The user of a window cleaning robot fills its water tank through an 8 mm hole, and this part closes the hole, opens by one finger and can't be lost. The tank's flat top is the datum, with a wall 2.2 mm thick; a second hole of 4.6 mm, 17 mm in front of it, is free for holding the part. It also fills a cut-out in the shell round both holes: from the filler hole's centre, the edges lie 7 mm inboard, 10.5 mm behind and 24.5 mm in front, with inner corners of 5.5 mm, and the outboard side is open. These sizes are at the cut-out's foot, 10.4 mm below the datum; its edges flare by 1 degree toward the top. The shell's shoulder is 3.2 mm above the datum. The robot works upright, on its side or upside down, so the closed tank must not drip. Plan for 60,000 a year.

Sealing, bending and holding can all be done by one piece of silicone, pressed in a mould from which its undercuts strip.

The stopper is 8.4 mm across in the 8 mm hole, with a bead of 8.8 mm that catches below the 2.2 mm wall. It is hollow from below, so it gives way when pulled. A round tab of 14 mm reaches past the open side for the finger.

The second hole takes a tether. Its 4.9 mm stem seals the 4.6 mm hole, and its 5.6 mm head has a square shoulder under the wall but a cone in front. Wetted, it pushes in from outside and then resists pulling out.

Between the two, a groove 4 mm wide leaves a hinge of 1.2 mm, so the stopper end folds back while the tether stays. The plate fills the cut-out with some 0.3 mm of play at each end: 0.1 mm from its length, and the rest from the cut-out's flare. It stands 1 mm above the shoulder inboard and slopes outward by 8 degrees.

The model, in CadQuery:

```python
"""Filler plug, in the robot's axes: the tank's flat top is z = 59, +x is inboard and +y is the front."""

from math import cos, radians, sin, tan
import cadquery as cq

SHOULDER_Z = 62.2
FILLER_X, FILLER_Y0, FILLER_Y1, FILLER_R = -43.8, -4.5, 30.5, 5.5  # cut-out for the tank
TANK_WALL = 2.2
NECK_Z = 59
FILL_AT, FILL_D, TETHER_AT, TETHER_D, TETHER_HEAD = (-50.8, 6), 8, (-50.8, 23), 4.6, 5.6
HINGE_Y, HINGE_W, HINGE_T = 16.5, 4, 1.2  # where the plug folds back


def turned(at, *section):
    """A body of revolution about the upright axis through at, from (radius, height) corners."""
    return cq.Workplane("XZ", origin=(*at, 0)).polyline(section).close().revolve(360, (0, 0), (0, 1))


def above(depth):
    """The space above the sloping face, from that depth below it."""
    return cq.Workplane(face).workplane(offset=-depth).rect(80, 100).extrude(12)


inner, outer, tab = FILLER_X - 0.1, -56.8, (-53.8, 4.7)
face = cq.Plane(
    origin=(inner, 0, SHOULDER_Z + 1),
    xDir=(cos(radians(8)), 0, sin(radians(8))),
    normal=(-sin(radians(8)), 0, cos(radians(8))),
)
catch, stopper, stem = NECK_Z - TANK_WALL - 0.1, FILL_D / 2 + 0.2, TETHER_D / 2 + 0.15

plug = (
    cq.Workplane("XY", origin=((inner + outer) / 2, (FILLER_Y0 + FILLER_Y1) / 2, NECK_Z))
    .rect(inner - outer, FILLER_Y1 - FILLER_Y0 - 0.2)
    .extrude(5)
    .edges("|Z and >X")
    .fillet(FILLER_R)
    .union(cq.Workplane("XY", origin=(*tab, NECK_Z)).circle(7).extrude(5))
    .cut(above(0))
)
plug = plug.faces(">Z").edges().fillet(0.5)

bore = (FILL_D - 3.6) / 2
plug = plug.union(
    turned(
        FILL_AT,
        (bore, NECK_Z),
        (stopper, NECK_Z),
        (stopper, catch),
        (stopper + 0.2, catch - 0.3),
        (stopper - 0.6, catch - 2),
        (bore + (NECK_Z - catch + 2) * tan(radians(2)), catch - 2),
    )
)

# The tether's square-shouldered head is wetted and pushed in from outside, and stays in the tank when the stopper is pulled
plug = plug.union(
    turned(
        TETHER_AT,
        (0, NECK_Z),
        (stem, NECK_Z),
        (stem, catch),
        (TETHER_HEAD / 2, catch),
        (TETHER_HEAD / 2, catch - 1),
        (1, catch - 4),
        (0, catch - 4),
    )
)

hinge = (
    cq.Workplane("XY", origin=(FILL_AT[0], HINGE_Y, NECK_Z))
    .rect(20, HINGE_W)
    .extrude(5, taper=10)
    .cut(above(HINGE_T))
)
result = plug.cut(hinge)
```
